Turned by a finger knob, this screw closes the jaw of a string clamp and must hold its setting under up to 220 N of thrust, with about 0.09 N m on the knob. From the end of the frame's boss, an M3 × 0.5 thread starts at 0.8 mm and runs to 7.0 mm, behind a 3.1 mm relief; beyond it the tip presses on a hard steel leaf bent over a 3 mm radius, travelling from 7.0 mm (jaw open) to 11.6 mm (shut), where the screw itself must come to a stop on the boss. The knob has a 4.0 mm bore, 2.4 mm deep, at the bottom of a hollow that surrounds the boss but whose floor must never touch it; 30,000 are needed a year, greased, for sweaty hands.

The M3 × 0.5 thread has a lead angle of 3.4°, well under its greased friction angle of at least 6.6°, so the setting holds.

The screw is cold-headed from 23MnB4 wire, with thread and knurl rolled. It is hardened to class 10.9, because the tip turns on hard steel under load, and zinc plated against sweat.

The head is 2.7 mm long with a straight knurl of 4.1 mm, pressed into the knob's 4.0 mm bore to carry the torque. It stands 0.3 mm out of the bore, so the head meets the boss and the hollow's floor does not.

From head to tip is 11.6 mm, which sets the closing stop. The thread begins 0.5 mm from the head, and that plain length runs into the boss's relief. The tip is flat and 2.3 mm across, which gives a line of contact on the curved leaf where a domed tip would give a point.

The model, in CadQuery:

```python
"""Screw. Its origin is the face of the head that meets the boss, and its tip points to +Z.

KNOB_AT and tip_at() count along the screw's axis from its nearest point to the jaw's pivot, 9.7 mm in from the boss's end.
"""

import math

import cadquery as cq

SLANT = 48
KNOB_AT = -6.6
THREAD, PITCH = 3, 0.5  # ISO metric M3, greased; its lead angle of 3.4 degrees locks it
ANVIL, ANVIL_R = cq.Vector(10.6, -3.3), 3  # from the jaw's pivot: the jaw's rounded ridge, under the leaf spring, that takes the screw's thrust
GRIP = 0.1  # a straight knurl's crests are this much larger than its hole; it is drawn plain
CHAMFER = 0.2
SEAT_DEPTH = 6.3
HEAD_D = 4
HEAD_L = 2.7
TIP_D, TIP_CHAMFER = 2.3, 0.35  # a flat point, which bears on the spring along a line
LEAF_T = 0.2


def polar(length, angle):
    return cq.Vector(length * math.cos(math.radians(angle)), length * math.sin(math.radians(angle)))


def tip_at(swing):
    """How far along its axis the screw's tip gets before it meets the spring on the anvil."""
    return ANVIL.dot(polar(1, SLANT + swing)) - ANVIL_R - LEAF_T


HEAD_AT = KNOB_AT - SEAT_DEPTH + HEAD_L
SCREW_L = tip_at(0) - HEAD_AT
HEAD_R, BLANK_R = (HEAD_D + GRIP) / 2, (THREAD - 0.65 * PITCH) / 2

# A head with a straight knurl, the thread and a flat point
screw = (
    cq.Workplane("XZ")
    .polyline([
        (0, -HEAD_L), (HEAD_R - CHAMFER, -HEAD_L), (HEAD_R, CHAMFER - HEAD_L), (HEAD_R, 0), (BLANK_R, 0), (BLANK_R, PITCH),
        (THREAD / 2, PITCH), (THREAD / 2, SCREW_L - TIP_CHAMFER), (TIP_D / 2, SCREW_L), (0, SCREW_L),
    ])
    .close()
    .revolve(360, (0, 0), (0, 1))
)

result = screw
```
